Front half of the turning five-barrel rotor in a toy dart gun. Datum: the rotor's axis, and the joint face with the rear half; distances run forwards.

- Darts: 5 mm shafts, five equally spaced on an 11.5 mm radius. Their 13 mm cups begin 30.2 mm forward.
- Rear half: held by one 2.3 mm tapping screw on the axis, from behind. Its five pegs, 6.3 mm across, stand 4 mm forward on a 12.5 mm radius, midway between the barrels, and turn this part. It also has five radial slots with small springs, open at the joint face, in line with the barrels.
- Shroud: a bore of 34.35 mm guides the rotor. A lip with an opening of 32.6 mm stops it 20.3 mm forward.
- The rotor goes in from behind, past a fixed cam that reaches in to a radius of 16 mm over 54° at the top.
- Load: a child's twist, limited to 0.21 N m.
- 60,000 a year.

Five tubes and a guide disc, in one piece of ABS, keep the barrels true to each other without any assembly. The bores are 5.4 mm at the disc and widen slightly to both ends, so the cores draw out and the darts slide in easily.

The disc is 34 mm across and 1.7 mm thick. It runs in the shroud's bore with 0.18 mm of play all round, and stops 0.3 mm behind the lip. The tubes' thick roots in front of it are 8.8 mm across at their front ends, and with their draft reach a radius of 15.98 mm, which leaves 0.32 mm in the lip. At 9.2 mm they would leave only 0.12 mm, and rub there before the disc could touch its bore. The disc is wider than the cam allows, so a notch in its rim lets it pass on the way in. In front the barrels end 0.6 mm short of the cups.

Behind the disc, the rear half's pegs fit between the tubes with about 0.2 mm of play and carry the twist, so the centre screw only clamps. Ribs from the centre boss to each tube stiffen the cluster and cover the slots' springs.

The mould parts at the disc's front face. It is gated on a flat, 0.6 mm deep, in the disc's rim, so the gate's stub can't rub in the shroud.

The model, in CadQuery:

```python
"""Drum. z runs rearwards along the rotor's axis; the joint face with the rear half lies at z = 90.2 (BREECH_X)."""

from math import cos, radians, sin, tan
import cadquery as cq

DRAFT = 1
SLIM = 0.6
INNER_R, ROOT_R = 0.8, 0.5  # inside corners between walls, and at the roots of ribs
PILOT = 1.8
BOSS_D = 4.6


def toward(p, length, angle):
    return p[0] + length * cos(radians(angle)), p[1] + length * sin(radians(angle))


def post(z0, z1, d, draft=SLIM):
    """A round post or hole from z0 to z1, where it measures d."""
    high = abs(z1 - z0)
    return cq.Solid.makeCone(d / 2 + high * tan(radians(draft)), d / 2, high, cq.Vector(0, 0, z0), cq.Vector(0, 0, z1 - z0))


def pilot(mouth, end):
    """The hole for a tapping screw; it narrows from its mouth."""
    return post(mouth, end, PILOT + 0.06 - 2 * abs(end - mouth) * tan(radians(SLIM)))


BARRELS = 5
BARREL_R = 11.5
DRUM_ANGLE = 115
MUZZLE_X = 60.6
DISC_X = 70.2
BREECH_X = 90.2
SHROUD_R = 19.3
DISC_R = 17
DISC_T = 1.7
TRIP_R = 16.2
GATE_FLAT = 0.6  # the disc's rim is set back so far at the gate, whose vestige then stays clear of the shroud
TRIP_RAMP = (-34, -2, 2, 20)  # degrees from the top: the cam rises at 15 degrees, dwells, and falls at 25
DART_D = 5
CATCH_TIP = 18.15


def trip_ramp(grow=0.0, turn=0.0):
    """The cam's outline about the drum's axis."""
    (a, b, c, d), low, crest = TRIP_RAMP, CATCH_TIP + 0.6 - grow, TRIP_R - 0.2 - grow
    at = lambda r, angle: toward((0, 0), r, 90 + angle + turn)
    return (
        cq.Workplane("XY", origin=(0, 0, DISC_X))
        .moveTo(*at(low, a))
        .threePointArc(at((low + crest) / 2, (a + b) / 2), at(crest, b))
        .threePointArc(at(crest, 0), at(crest, c))
        .threePointArc(at((low + crest) / 2, (c + d) / 2), at(low, d))
        .threePointArc(at(SHROUD_R + 1.5, (a + d) / 2), at(low, a))
        .close()
    )


def barrel_ring(body):
    """The body, repeated at each barrel."""
    return (
        cq.Workplane("XY")
        .polarArray(BARREL_R, 0, 360, BARRELS, rotate=False)
        .eachpoint(lambda loc: body.moved(loc))
    )


drum = cq.Workplane("XY", origin=(0, 0, DISC_X)).circle(DISC_R).extrude(DISC_T)
drum = drum.union(barrel_ring(post(DISC_X, BREECH_X, 8.2)))
drum = (
    drum.edges("%CIRCLE")
    .filter(lambda e: abs(e.Center().z - DISC_X - DISC_T) < 0.01 and e.radius() < 5)
    .fillet(INNER_R)
)

# screw boss
drum = drum.union(cq.Workplane(obj=post(DISC_X, BREECH_X, BOSS_D)))
drum = drum.cut(cq.Workplane(obj=pilot(BREECH_X, BREECH_X - 12)))

# cover the catch springs
rib = (
    cq.Workplane("XY", origin=(0, 0, DISC_X))
    .center((1.5 + 8.2) / 2, 0)
    .rect(8.2 - 1.5, 1.6)
    .extrude(BREECH_X - DISC_X, taper=SLIM)
)
for k in range(BARRELS):
    drum = drum.union(rib.rotate((0, 0, 0), (0, 0, 1), 360 * k / BARRELS))
# the ribs' flanks are the only upright planes; all their edges but the top ones are inside corners
drum = drum.faces("%PLANE and (not |Z)").edges("not >Z").fillet(ROOT_R)

# after the ribs, so that no rounding widens a root in the shroud's lip
for z, d in ((65.5, 8.8), (MUZZLE_X, 8)):
    drum = drum.union(barrel_ring(post(DISC_X, z, d, DRAFT)))
drum = drum.union(cq.Workplane(obj=post(DISC_X, DISC_X - 1.5, 6, 20)))
for z in (MUZZLE_X, BREECH_X):
    drum = drum.cut(barrel_ring(post(z, DISC_X, DART_D + 0.4)))

drum = drum.cut(
    cq.Workplane("XY", origin=(-DISC_R - 1, -6, DISC_X))
    .box(1 + GATE_FLAT, 12, DISC_T, centered=False)
)
drum = drum.cut(trip_ramp(0.1, -DRUM_ANGLE).extrude(DISC_T))  # passes the trip cam on the way in

result = drum
```
